- Lines the opening under a machine's front hood, through which a block moves up and down, so that no finger can lie on a rim and be caught.
- Datum: block's centre, heights from the bench, y to the rear.
- Block: x ±78, front at y −45. Its top comes down to 274.5, its underside goes up to 325. Its back is at y 46.5; from there a lug of the same width runs on to y 70, and the lug's underside goes up to 342.
- Hood: underside at 274, opening 169 wide and widening to the rear. Two screw bosses at x ±88, height 340, end at y −48. Their screws also hold the hood's two steel straps, whose flanges, 18 high, lie on this part's back.
- A touchscreen, 160 wide, has its back at y −48 from height 306.5 up; its lower end needs holding.
- Behind: a moving shield at y 71.5.
- Load: a hand's push. In sight from below, wiped clean.
- 150 a year.

The gap round the block has to be too narrow for a finger at every height. One folded sheet does this on three sides: 5052, 1.5 thick, laser-cut and powder-coated black.

The front lies at y −48 and leaves 1.5 mm to the block. Two cheeks fold back to y 69, short of the shield, with 5 mm to the block's sides. They run from 274.5 to 329. At its lowest the block's top is level with their lower edge, and at its highest its underside is still 4 mm below their top, so as far back as y 46.5 the block always fills the opening.

From y 40 to their rear edge the cheeks rise to 346. At the top the underside of the block's rear lug stands at 342. An edge at 329 would be 13 mm lower, and a finger put up behind the block could lie over it and be caught as the block comes down; the raised edge is 4 mm above the lug's highest underside. It begins far enough behind the bends to leave them as they are.

Above the cheeks the sheet widens to ±93 as two ears, with 3.4 holes for the hood's own screws. That strip also presses on the screen's back and holds its lower end without further parts. At the bends the cheeks stop 2 mm below the ears and so stay free of them.

The hood's straps can't slide in from behind past the cheeks' raised ends, because their flanges reach in to x ±82.5. So they are laid on the ears from the side, and go into the hood together with this part. The raised ends also stand 3.5 mm beside the axes of the hood's screws, which therefore take a driver with a blade 120 long and at most 6 thick.

CAD program (OpenSCAD, mm):

```openscad
// Throat. Lines the hood's opening close round the block, so that there is no rim to lay a finger over. Its ears clamp the screen's lower end.

$fn = 96;
eps = 0.01;

CLEARANCE = 3.4;  // M3
SHEET = 1.5;
BEND_R = 1.5;
BEND = SHEET + BEND_R;
HOOD_Z = 274;
HOOD_Y = -68;
HOOD_WALL = 3;
SCREEN_T = 17;
HEAD_WAY = 169;
SCREEN_Y = HOOD_Y + HOOD_WALL + SCREEN_T;
THROAT_Z = HOOD_Z + 0.5;
THROAT_TOP = 329;  // it lines that opening to 4 above the block's highest underside
THROAT_REAR = 69;
THROAT_EAR_X = 93;
THROAT_RISE_Y = 40;
THROAT_RISE_TOP = 346;  // from here to the rear it ends 4 above the highest underside of the block's rear lug
HOOD_SCREW_X = 88;

half = HEAD_WAY / 2 - BEND;
ear_z = 340;
ear_h = 18;


module slab(xs, ys, zs) {
    translate([xs[0], ys[0], zs[0]])
        cube([xs[1] - xs[0], ys[1] - ys[0], zs[1] - zs[0]]);
}

// The area within the bent sheet's face of radius r, open to the rear.
module channel(r, rear) {
    hull() {
        for (side = [-1, 1])
            translate([side * half, SCREEN_Y + BEND])
                circle(r);
        translate([-half - r, SCREEN_Y + BEND])
            square([2 * (half + r), rear - SCREEN_Y - BEND]);
    }
}

difference() {
    union() {
        // the front and the cheeks, bent from one sheet
        translate([0, 0, THROAT_Z])
            linear_extrude(THROAT_TOP - THROAT_Z)
                difference() {
                    channel(BEND, THROAT_REAR);
                    channel(BEND_R, THROAT_REAR + 1);
                }

        slab([-half, half], [SCREEN_Y, SCREEN_Y + SHEET], [THROAT_Z, ear_z]);

        // the ears
        slab([-THROAT_EAR_X, THROAT_EAR_X], [SCREEN_Y, SCREEN_Y + SHEET], [ear_z - ear_h / 2, ear_z + ear_h / 2]);

        // the cheeks' raised rear ends
        for (side = [0, 1])
            mirror([side, 0, 0])
                slab([HEAD_WAY / 2 - SHEET, HEAD_WAY / 2], [THROAT_RISE_Y, THROAT_REAR], [THROAT_Z, THROAT_RISE_TOP]);
    }

    // screw holes
    for (side = [-1, 1])
        translate([side * HOOD_SCREW_X, SCREEN_Y + SHEET + eps, ear_z])
            rotate([90, 0, 0])
                cylinder(d = CLEARANCE, h = SHEET + 2 * eps);
}
```
